This shaft carries a track's sprocket outside the hull and takes its torque from a gear motor inside. Positions are from the hull's outer face, outward positive.

- Gear motor: hollow output, 35 mm bore, 10 mm key 50 mm long, reaching from its end face at 0 in to -62.
- Two 30208 taper bearings, 40 mm bore, at 12 to 32 and 74 to 94, set by a self-locking M40 x 1.5 nut at 3 to 12.
- Shaft seal for 50 mm, at 101 to 109, pushed on from outside.
- A 3 mm cup's floor at 115, then the sprocket's hub to 175: 40 mm bore, 12 mm key 50 mm long, held by an M12 end screw.

Torque is 175 N m, peak 440. The track pulls sideways with up to 5 kN at 150. Salt water and sand reach the seal. Make 240 a year.

Everything slides on from one end or the other, so the shaft has a single collar in the middle. Its inner face, at 93.75 mm, stops the outer bearing; its outer face, at 115 mm, stops the cup and the hub. The collar is 50 mm across and doubles as the seal's track, with a 20° cone at its outer end so that the lip slides on unhurt.

The stub is the weakest in torsion: 440 N m on the 30 mm left under the keyway is about 83 N/mm². At the collar, 5 kN on 58 mm bends the 39.4 mm relief with 48 N/mm². Both suit 42CrMo4, which can also be induction hardened where the seal runs. Hard chrome keeps salt from pitting that track.

It is turned from each end, its keyseats are milled, and its seats are ground. Reliefs 2 mm wide let the wheel run out at the shoulders. The bearing seat is 40.03 mm for a tight fit; the thread and hub seat stay under it, so parts pass freely.

The shoulder between stub and thread lies at 1 mm, clear of the gear output's end face at 0. The gear motor is bolted to the hull's inner face, so with a shoulder at 0, a hull plate 0.2 mm thin would press the two together and load the gear's bearings; here it leaves a gap of 0.8 mm. The thread is full from 2 mm, behind its chamfer, and the nut starts at 3 mm.

The model, in CadQuery:

```python
"""Drive shaft."""

import math
import cadquery as cq

GRIP = 0.03
SLIP = 0.04
CUP_SEATS = (32, 74)
B30208 = (40, 80, 19.75)
JOURNAL_D = B30208[0] + GRIP
STUB_D, STUB_L, COLLAR_D, COLLAR_END, SHAFT_END, SHAFT_TAP, SHAFT_THREAD = 35, 60, 50, 115, 174, 26, 15
STUB_SHOULDER = 1  # keeps clear of the gear output's end face, which lies at 0
LEAD_IN_L = 5
LEAD_IN_ANGLE = 20
LEAD_IN_D = COLLAR_D - 2 * LEAD_IN_L * math.tan(math.radians(LEAD_IN_ANGLE))
DRIVE_KEY_L, STUB_KEY_Z, HUB_KEY_Z = 50, -31, 145
RELIEF_W, RELIEF_D = 2, 0.6  # run-out of the grinding wheel at a shoulder: width, and depth on the diameter
KEYS = {25: (8, 7, 4), 30: (8, 7, 4), 35: (10, 8, 5), 40: (12, 8, 5)}  # DIN 6885: width, height, depth in the shaft


def turned(profile):
    """A solid of revolution about z from (diameter, z) points."""
    points = [(d / 2, z) for d, z in profile]
    return cq.Workplane("XZ").polyline(points).close().revolve(360, (0, 0, 0), (0, 1, 0))


collar = CUP_SEATS[1] + B30208[2]
shaft = turned([
    (0, -STUB_L),
    (STUB_D - SLIP - 2, -STUB_L),
    (STUB_D - SLIP, -STUB_L + 1),
    (STUB_D - SLIP, STUB_SHOULDER - RELIEF_W),
    (STUB_D - RELIEF_D, STUB_SHOULDER - RELIEF_W),
    (STUB_D - RELIEF_D, STUB_SHOULDER),
    (B30208[0] - 2, STUB_SHOULDER),
    (B30208[0], STUB_SHOULDER + 1),
    (B30208[0], SHAFT_THREAD),  # M40 x 1.5, for a self-locking KM8 nut, which needs no groove
    (JOURNAL_D, SHAFT_THREAD),
    (JOURNAL_D, collar - RELIEF_W),
    (B30208[0] - RELIEF_D, collar - RELIEF_W),
    (B30208[0] - RELIEF_D, collar),
    (COLLAR_D, collar),
    (COLLAR_D, COLLAR_END - LEAD_IN_L),  # the seal runs here, hardened, ground and chromed
    (LEAD_IN_D, COLLAR_END),
    (B30208[0] - RELIEF_D, COLLAR_END),
    (B30208[0] - RELIEF_D, COLLAR_END + RELIEF_W),
    (B30208[0] - SLIP, COLLAR_END + RELIEF_W),
    (B30208[0] - SLIP, SHAFT_END - 1),
    (B30208[0] - SLIP - 2, SHAFT_END),
    (0, SHAFT_END),
])
shaft = shaft.faces(">Z").workplane(origin=(0, 0, SHAFT_END)).hole(12, SHAFT_TAP + 4)
for d, z in ((STUB_D, STUB_KEY_Z), (B30208[0], HUB_KEY_Z)):
    keyway = (
        cq.Workplane("YZ", origin=(d / 2 - KEYS[d][2], 0, z))
        .slot2D(DRIVE_KEY_L, KEYS[d][0], 90)
        .extrude(d)
    )
    shaft = shaft.cut(keyway)

result = shaft
```
